This plate supports the free end of a roller's pin in an outdoor rail trolley. The pin's other end is fixed in a removable shelf, so the tip must slide into your plate as the shelf is pushed home, often by feel.

Two end plates, 8 mm thick and 67.5 mm apart, carry it in windows 14.1 × 10.4 mm, centred on the pin's axis. Your part goes into one end plate before the other is put on, and both stay on in service. The pin is 14.98 mm across and reaches 10 mm past the face towards the roller.

The load is 3.1 kN across the windows' 14.1 mm width. On one side a beam passes close by, so stay within 19 mm of the pin's axis. We'll use 80 a year.

Because the end plates close over it, the bridge needs no screws. A 14 mm tab at each end fits its window with 0.1 mm of play where the load passes. The body between the plates is 67.1 long, 0.4 short, since its ends carry nothing.

It is 10 mm plate of 6061-T6, which suits the 10.4 mm windows and supports the pin over its full reach. At 26 mm wide it has 5.5 mm of metal beside the bore and stays 6 mm inside the limit set by the beam.

The bore is 15.02, a sliding fit on the pin, with a 0.5 mm chamfer on the roller's side to guide the tip in. Round reliefs at the tabs' roots clear the corners.

The laser cuts the blank, and the mill finishes tabs and bore. It is then anodised.

The part in CadQuery (millimetres):

```python
"""Roller bridge."""

import cadquery as cq

LEAD_IN = 0.5
SLOT_PLAY = 0.4  # at faces that carry nothing, and across raw plate
RELIEF_D, RELIEF_IN = 4.4, 1.4  # round reliefs in the corners of slots and tabs, and how far their centres lie from each flank
GUIDE_BEARING = (15, 35, 11, 21.4)  # ISO 15, 6202
SLIDE_PLAY = 0.02
PLATE_T = 8
BODY_L = 67.5  # clear between the end plates
BODY_FACE = BODY_L / 2 + PLATE_T
BRIDGE_W = 26
SHELF_T = 10
SHELF_TAB = 14
BRIDGE_BORE = GUIDE_BEARING[0] + SLIDE_PLAY


def tabbed_outline(length, width):
    """A plate that lies between the end plates, with a tab in each."""
    return (
        cq.Sketch()
        .rect(2 * BODY_FACE, SHELF_TAB)
        .vertices()
        .chamfer(2 * LEAD_IN)
        .reset()
        .rect(length, width)
        .rarray(length + 2 * RELIEF_IN, SHELF_TAB + 2 * RELIEF_IN, 2, 2)
        .circle(RELIEF_D / 2, mode="s")
        .reset()
        .clean()
    )


# Stays in the frame, and takes the tip of a roller's pin from its upper face
bridge = (
    cq.Workplane("XY")
    .placeSketch(tabbed_outline(BODY_L - SLOT_PLAY, BRIDGE_W))
    .extrude(SHELF_T)
    .faces(">Z")
    .workplane(origin=(0, 0, SHELF_T))
    .hole(BRIDGE_BORE)
    .faces(">Z")
    .edges(cq.selectors.RadiusNthSelector(-1))
    .chamfer(LEAD_IN)
)

result = bridge
```
